- A dark lash line over the left eye of a toy rabbit, ending in a small wing at the outer corner.
- Datum: the flat back of the eye; x toward the outer corner, y up, z out of the face.
- The eye's front is part of an ellipsoid with half-axes of 48, 37.5 and 30 mm, centred at (4, -9.6, -17.5). They point along (0.45, -0.74, -0.51), (0.78, 0.60, -0.19) and (0.45, -0.31, 0.84). The eye runs from x = -32 to 28, and the lash from x = -32.5 to 33, so the wing passes the eye's edge.
- The eye has four holes along z, 2.4 mm at their ends. Their axes are at (x, y) = (-15, 21.6), (4, 22), (17.5, 15.8) and (23.2, 9.2). They end at z = 7.9, 8.3, 4.5 and 2.5, which is 4.5, 3.3, 2.9 and 2.9 mm under the eye's surface.
- Children will pick at it. Take 70 N outward.
- Soft skin surrounds the eye.
- 100,000 a year, for this side.

Seen from the front this is a thin curved strip, so the danger is that a fingernail lifts one end. Four pegs spread the hold along it, two of them under the wing, where it sticks out most.

The strip is 1.2 mm thick at its inner end, 2.6 mm over the middle of the eye and 3.6 mm in the wing. Its sections are rounded, and its back is cut to the eye's own surface, so the strip lies close. The wing runs on past the eye's edge. It clears the soft skin by about 1 mm there and by more at its tips, where a finger can still hook behind it.

The pegs are 2.2 mm at the tip and 4 mm long, all parallel to z, so the lash goes on in one straight push. They leave 0.1 mm all round for cement. They enter the eye by 4.2, 3.0, 2.6 and 2.6 mm, so the bonded area is about π × 2.2 × 12.4 = 86 mm², and 70 N shared evenly gives 0.8 MPa.

A pull on the wing is not shared evenly, and pegs alone do not hold a wing that stands free. With its tip 10 mm outside the line of the last two pegs, 70 N bends its foot with 700 N mm. The two pegs, 2.3 mm thick at the eye's surface, and an 8 × 2.6 mm strip beside them have a section modulus of about 2 × 1.2 + 9 = 11.4 mm³. At the 40 MPa that ABS bears, they hold 460 N mm, or some 45 N.

So the wing is filled down to the eye, and its foot, 2 mm thick, spreads over the eye's outer corner. The wing reaches at most 5.5 mm past the eye's edge, which takes it to x = 33, and is 3.6 mm thick at that edge. Over 6 mm of edge, 70 N gives 70 × 5.5 / (6 × 3.6² / 6) = 30 MPa.

The foot is solvent-cemented all over its back. It covers about 155 mm², much like a rectangle of 17 × 9 mm. The wing's lower tip lies 8 mm out and 10 mm along from the foot's middle, so a pull there puts up to 70 / 153 + 70 × 8 / 230 + 70 × 10 / 434 = 4.5 MPa on the cement, with the pegs left out. A sound solvent joint in ABS holds some 8 MPa. That depends on how well the cement is spread, so lashes from each batch are pulled at this tip with 70 N.

Behind the foot the eye is a 1.5 mm shell, which would bend. The eye's designer is asked for four ribs there, 1.2 mm thick and 4 mm apart, square to the eye's edge and from the shell down to the flat back. At the last two pegs, where the eye is some 6 mm deep, ribs and shell have a section modulus of about 40 mm³, and 70 × 8 / 40 = 14 MPa.

It is moulded in black ABS. That needs no paint to wear off, and it cements well to an eye of the same plastic.

CAD program (FreeCAD, mm):

```python
"""Left lash."""

import math
import FreeCAD as App
import Part
from FreeCAD import Vector

DRAFT = 1
PLAY = 0.1
EYE_YAW, EYE_RISE = 40, 20
EYE = App.Placement(Vector(-36, 131, 25), App.Rotation(Vector(0, 1, 0), -EYE_YAW) * App.Rotation(Vector(1, 0, 0), -EYE_RISE))
EYE_BALL = ((-24.5, 116, 17.5), (48, 37.5, 30), 60, -13.5)
LASH = [((-31.3, 2.5, 5.2), (-32.1, 2.7, 5.8), 1.2), ((-30.4, 6.5, 6.2), (-31.7, 7.3, 7), 1.8), ((-27.4, 12.5, 8.3), (-29, 13.8, 9), 2.2), ((-22.3, 17.8, 10.4), (-23.7, 19.8, 11), 2.4),
        ((-15, 21.6, 12.2), (-16.3, 24, 13), 2.6), ((-6, 23, 13.3), (-6, 26, 13.8), 2.6), ((4, 22, 12.6), (5.5, 26.3, 13.4), 2.6), ((12.5, 19, 10.3), (16, 22.8, 12.6), 2.6),
        ((17.5, 15.8, 8.8), (22.8, 18.4, 9.6), 3.4), ((20, 13.4, 8), (26.5, 15, 8.6), 3.6), ((21.6, 11.4, 7.5), (26, 12, 7.9), 3.6), ((23.2, 9.2, 6.8), (27.8, 8.8, 7.2), 3.6),
        ((24.8, 6.8, 6.2), (31.5, 5.4, 6.6), 3.6), ((25.4, 5, 5.8), (30.5, 3.7, 6.2), 2.4)]
LASH_PEGS = (4, 6, 8, 11)
LASH_PEG_D = 2.2
LASH_PEG = 4
WING_FOOT = [(27.5, -1), (27, 4.5), (24.5, 10.5), (17.2, 18.4), (12.5, 12), (19.5, 0)]  # its corners, just inside the eye's edge and so clear of the skin
WING_FOOT_T = 2


def faired(rows, steps):
    """The rows of numbers, with a smooth run of steps from each to the next."""
    ends = [[2 * a - b for a, b in zip(rows[0], rows[1])], *rows, [2 * a - b for a, b in zip(rows[-1], rows[-2])]]
    return [[b + t / 2 * (c - a + t * (2 * a - 5 * b + 4 * c - d + t * (3 * (b - c) + d - a))) for a, b, c, d in zip(*ends[k:k + 4])]
            for k in range(len(rows) - 1) for t in (i / steps for i in range(steps))] + [list(rows[-1])]


def spline(points, ways, pace):
    """A cubic spline through the points that keeps the first and last of the ways as its end tangents."""
    last = len(points) - 1
    ways = list(ways)
    for _ in range(30):  # settles the inner tangents to an even curvature
        for i in range(1, last):
            ways[i] = ((points[i + 1] - points[i - 1]) * 3 - ways[i - 1] - ways[i + 1]) * 0.25
    inner = [points[i] * 2 - points[i + 1] + (ways[i] * 2 + ways[i + 1]) * (1 / 3) for i in range(1, last)]
    poles = [points[0], points[0] + ways[0] * (1 / 3), *inner, points[last] - ways[last] * (1 / 3), points[last]]
    curve = Part.BSplineCurve()
    curve.buildFromPolesMultsKnots(poles, [4] + [1] * (last - 1) + [4], [float(pace * i) for i in range(last + 1)], False, 3)
    return curve.toShape()


def ring(points):
    """A smooth closed line in two halves of unlike pace, whose ends keep a loft from twisting."""
    count, half = len(points), len(points) // 2
    at = lambda k: points[k % count]
    way = lambda k: ((at(k + 1) - at(k - 1)) * 8 - (at(k + 2) - at(k - 2))) * (1 / 12)
    return Part.Wire([spline([at(k + i) for i in range(half + 1)], [way(k + i) for i in range(half + 1)], pace)
                      for k, pace in ((0, 1), (half, 2))])


def loss(height, draft=DRAFT):
    return abs(height) * math.tan(math.radians(draft))


def post(at, root, tip, d, draft=DRAFT / 2):
    """A boss along Z that has the diameter d at its tip, below its root."""
    return Part.makeCone(d / 2, d / 2 + loss(root - tip, draft), root - tip, Vector(at[0], at[1], tip))


def eye_ball(depth=0):
    centre, radii, pitch, yaw = EYE_BALL
    a, b, c = (r - depth for r in radii)
    # the sphere's poles go to the Y axis, which keeps its seam clear of the lash
    ball = Part.makeSphere(1).transformGeometry(App.Matrix(0, a, 0, 0, 0, 0, b, 0, c, 0, 0, 0, 0, 0, 0, 1))
    turn = App.Rotation(Vector(0, 1, 0), yaw) * App.Rotation(Vector(0, 0, 1), -pitch)
    ball.Placement = EYE.inverse() * App.Placement(Vector(*centre), turn)
    return ball


def lash_form():
    sections = []
    rows = faired([(*root, *edge, thick) for root, edge, thick in LASH], 2)
    for k, row in enumerate(rows):
        root, edge, r = Vector(*row[:3]), Vector(*row[3:6]), row[6] / 2
        along = Vector(*rows[min(k + 1, len(rows) - 1)][:3]) - Vector(*rows[max(k - 1, 0)][:3])
        out = (edge - root).normalize()
        up = along.cross(out).normalize()
        span = (edge - root).Length
        side = [(-0.7 * r, 0.7 * r), (0.1 * span, r), (0.5 * span, r), (0.9 * span, 0.85 * r), (span + 0.55 * r, 0.6 * r)]
        oval = [(-r, 0), *side, (span + 0.8 * r, 0), *((u, -v) for u, v in reversed(side))]
        sections.append(ring([root + out * u + up * v for u, v in oval[9:] + oval[:9]]))
    return Part.makeLoft(sections, True, False, False, 8)


def lash_pegs(grow=0, above=0):
    return [post(root, root[2] + above, root[2] - LASH_PEG, LASH_PEG_D + 2 * grow, DRAFT) for root, *_ in (LASH[k] for k in LASH_PEGS)]


def wing_foot():
    """It fills the wing down to the eye and spreads its pull over the eye's outer corner."""
    sole = Part.Face(Part.makePolygon([Vector(x, y, 0) for x, y in WING_FOOT + WING_FOOT[:1]]))
    foot = sole.extrude(Vector(0, 0, 20))
    foot = foot.makeFillet(2, [e for e in foot.Edges if e.BoundBox.ZLength > 10])
    return foot.common(eye_ball(-WING_FOOT_T)).Solids[0]


def make_left_lash():
    lash = lash_form().fuse(wing_foot()).removeSplitter()
    lash = lash.cut(eye_ball().cut(lash_pegs(-PLAY / 2, above=3)))
    return lash.multiFuse(lash_pegs()).removeSplitter()


result = make_left_lash()
Part.show(result)
```
